- Closes the outer end of a bevel gearbox and locates a taper roller bearing.
- Datum: the gearbox's machined end face.
- Bore in the case: 62 mm. Four M8 threads on an 88 mm circle.
- The bearing's outer ring, 62 mm across, ends 3 mm inside the face. Its inner ring, cage and shaft end lie level with it and turn.
- The bearing pair needs 0.05 mm of end float, set at assembly.
- Outward thrust from the bearing: up to about 1 kN.
- Oil inside; rain, dust and pressure washing outside.
- Quantity: 300 a year.

The cap must press on the outer ring alone, stay square to the bore and keep the oil in. I turn it from continuous-cast iron bar, which is dense enough for oil and needs no pattern.

A 61.9 mm spigot, turned 3.5 mm long, centres it in the 62 mm bore and reaches the bearing. Its end is then faced to suit each gearbox, which sets the 0.05 mm of float without shims. At 3 mm the nominal float is nil, and facing only adds to it, so a gearbox that measures more than 0.05 mm loose could not be put right. The extra 0.5 mm is the stock for this: a nominal gearbox needs the spigot faced to 2.95 mm, and one that would be 0.55 mm loose at 3 mm can still be set. Facing takes the lead-in with it, so the edges are broken again. A 55 mm pocket, 6.5 mm deep before facing and about 6 mm after, leaves only a narrow ring touching the outer race and keeps the cap clear of the cage and shaft.

The flange is 112 mm across and 10 mm thick, with a 66 mm boss standing 2 mm proud. That leaves 9 mm of iron over the pocket, plenty for 1 kN. Four countersunk M8 screws leave no heads to catch grass. The spigot is loose in its bore and seals nothing, so liquid sealant goes under the flange once the float is set; the screws squeeze it out until iron meets iron, which keeps the float. The outside is painted; the fits are masked.

The part in CadQuery (millimetres):

```python
"""Blind cap."""

import cadquery as cq

CLEAR = {6: 6.6, 8: 9, 10: 11, 12: 13.5, 16: 17.5}
SUNK_HEAD = 2.24
LEAD_IN = 0.5
CAP_PCD = 88
CAP_T = 10
CAP_SPIGOT = 3.5  # as turned; faced to suit at assembly, to about 2.95, for 0.05 of end float in the taper bearings

# Half section, (radius, z); open edges have a lead-in
BLIND_CAP = [
    (55 / 2 + LEAD_IN, -CAP_SPIGOT),
    (61.9 / 2 - LEAD_IN, -CAP_SPIGOT),
    (61.9 / 2, -CAP_SPIGOT + LEAD_IN),
    (61.9 / 2, 0),
    (112 / 2 - LEAD_IN, 0),
    (112 / 2, LEAD_IN),
    (112 / 2, CAP_T - LEAD_IN),
    (112 / 2 - LEAD_IN, CAP_T),
    (66 / 2, CAP_T),
    (66 / 2, 12 - LEAD_IN),
    (66 / 2 - LEAD_IN, 12),
    (0, 12),
    (0, 3),
    (55 / 2, 3),
    (55 / 2, -CAP_SPIGOT + LEAD_IN),
]


def sunk_holes(body, pcd, d, z):
    """Seats for ISO 10642 screws."""
    return (
        body.copyWorkplane(cq.Workplane("XY", origin=(0, 0, z)))
        .polarArray(pcd / 2, 45, 360, 4)
        .cskHole(CLEAR[d], SUNK_HEAD * d, 90)
    )


cap = cq.Workplane("XZ").polyline(BLIND_CAP).close().revolve(360, (0, 0, 0), (0, 1, 0))

result = sunk_holes(cap, CAP_PCD, 8, CAP_T)
```
